Each of a warehouse robot's two drive wheels needs a hub between gearmotor shaft and rubber tyre; that makes 400 a year.

All lengths run outward from the shaft's shoulder, which is 19 mm across. The shaft is 15 mm in diameter and 21.5 mm long, with an M6 thread in its end. Its 5 mm key reaches from 2 to 20 mm and stands 2 mm proud. An M6 cap screw with a washer 22 mm across and 2 mm thick retains the hub; the screw's head must not stand out past the tyre.

The tyre has a bore of 101.1 mm, is 125 mm outside and lies from 2 to 32 mm. It is glued on, and needs something to locate it sideways while the glue sets. Peak torque is 20 Nm, and the wheel carries 300 N on clean indoor floors.

Peak torque goes through the key, so I check that first: 20 Nm at 7.5 mm radius is 2,670 N, and on 2 x 18 mm of keyway flank that presses with 74 MPa. 6061-T6 yields at about 276, so aluminium will do and needs no steel insert. The hub is turned from bar and its keyway broached, 5.04 mm wide.

The bore is 15.04 mm. The web is 22 mm thick, half a millimetre longer than the shaft, so the washer clamps the hub against the shoulder instead of bottoming on the shaft.

Outside that web the rim runs on to 32 mm, under the tyre's full width. The recess this leaves is 10 mm deep; washer and M6 head together take 8. The seat is 101 mm across, leaving 0.05 mm all round for glue. A flange 107 mm across and 2 mm thick stops the tyre on the inner side.

CAD program (CadQuery, mm):

```python
"""Wheel hub."""

import cadquery as cq

WHEEL_W = 32
HUB_D = 101
AXLE_D = 15
KEY = 5
FIT = 0.04

KEYWAY = AXLE_D / 2 + 2.3  # DIN 6885: key 5 h9 x 5 (4.97 to 5 wide) in a keyway 5 D10 (5.03 to 5.078)

bore_r = (AXLE_D + FIT) / 2
hub_r = HUB_D / 2
flange_r = hub_r + 3
recess_r = hub_r - 8

# Half section in (radius, z), turned about the axle
hub = (
    cq.Workplane("XZ")
    .moveTo(bore_r + 0.5, 0)
    .lineTo(flange_r - 0.5, 0)
    .lineTo(flange_r, 0.5)
    .lineTo(flange_r, 2)
    .lineTo(hub_r, 2)
    .lineTo(hub_r, WHEEL_W - 1)
    .lineTo(hub_r - 1, WHEEL_W)
    .lineTo(recess_r + 0.5, WHEEL_W)
    .lineTo(recess_r, WHEEL_W - 0.5)
    .lineTo(recess_r, 22 + 2)
    .tangentArcPoint((recess_r - 2, 22), relative=False)
    .lineTo(bore_r + 0.5, 22)
    .lineTo(bore_r, 22 - 0.5)
    .lineTo(bore_r, 0.5)
    .close()
    .revolve(360, (0, 0), (0, 1))
)

# Keyway
hub = hub.cut(
    cq.Workplane("XY").box(KEYWAY, KEY + FIT, WHEEL_W, centered=(False, True, False))
)

result = hub
```
